Where a servo's cable leaves the case, something has to take the tugs and bends before they reach the solder joints. The cable is flat: three wires side by side, each 1.2 mm over the insulation. It passes through a notch 5.9 mm wide and 3.2 mm high in a 1.3 mm end wall. The notch is split at mid-height between two case pieces that close on each other, so the part can be laid in before closing. Inside, the circuit board's edge stands 2.4 mm behind the wall's outer face. Outside, the whole servo must still go through a panel cut-out with only 0.3 mm to spare at each end, cable first and tilted. Temperatures run from -20 to 60 °C. The quantity is 100,000 a year.

A soft elastomer can grip the wires and bend with them, and it can fold while the servo goes through its panel, so I mould the part in TPE. The shape is a spool. Its neck, 5.8 x 3.2 mm, fills the notch, and a flange on each side of the wall, 0.6 mm larger all round, stops it from being pulled out or pushed in. No glue or clip is needed, because the two case pieces trap it.

The inner flange is 1 mm thick and ends 2.35 mm behind the wall's outer face, just short of the board. Outside, the flange grows into a boot 4 mm long that narrows at 10°, so the cable doesn't bend sharply at the wall.

The slot is 3.5 x 1.0 mm for wires that measure 3.6 x 1.2 mm, so it squeezes them. How hard a tug this grip holds has to be tested. The mould parts along the cable, with a side core for the slot.

The model, in CadQuery:

```python
"""Strain relief. The lead runs along z; z = 0 is the outside of the case wall."""

import cadquery as cq

WALL = 1.3
EDGE_R = 0.25
WIRE_D = 1.2
LEAD_SLOT = (3 * WIRE_D - 0.1, WIRE_D - 0.2)            # tight on the wires
NECK_W, NECK_H, RELIEF_FLANGE, BOOT_L, BOOT_DRAFT = 5.8, 3.2, 0.6, 4, 10

neck = WALL + 0.05
flange = (
    cq.Sketch()
    .rect(NECK_W + 2 * RELIEF_FLANGE, NECK_H + 2 * RELIEF_FLANGE)
    .vertices()
    .fillet(1)
)
relief = (
    cq.Workplane("XY")
    .placeSketch(flange)
    .extrude(BOOT_L, taper=BOOT_DRAFT)
    .union(cq.Workplane("XY").rect(NECK_W, NECK_H).extrude(-neck).edges("|Z").fillet(EDGE_R))
    .union(cq.Workplane("XY", origin=(0, 0, -neck)).placeSketch(flange).extrude(-1))
    .cut(cq.Workplane("XY").slot2D(*LEAD_SLOT).extrude(BOOT_L, both=True))
)

result = relief
```
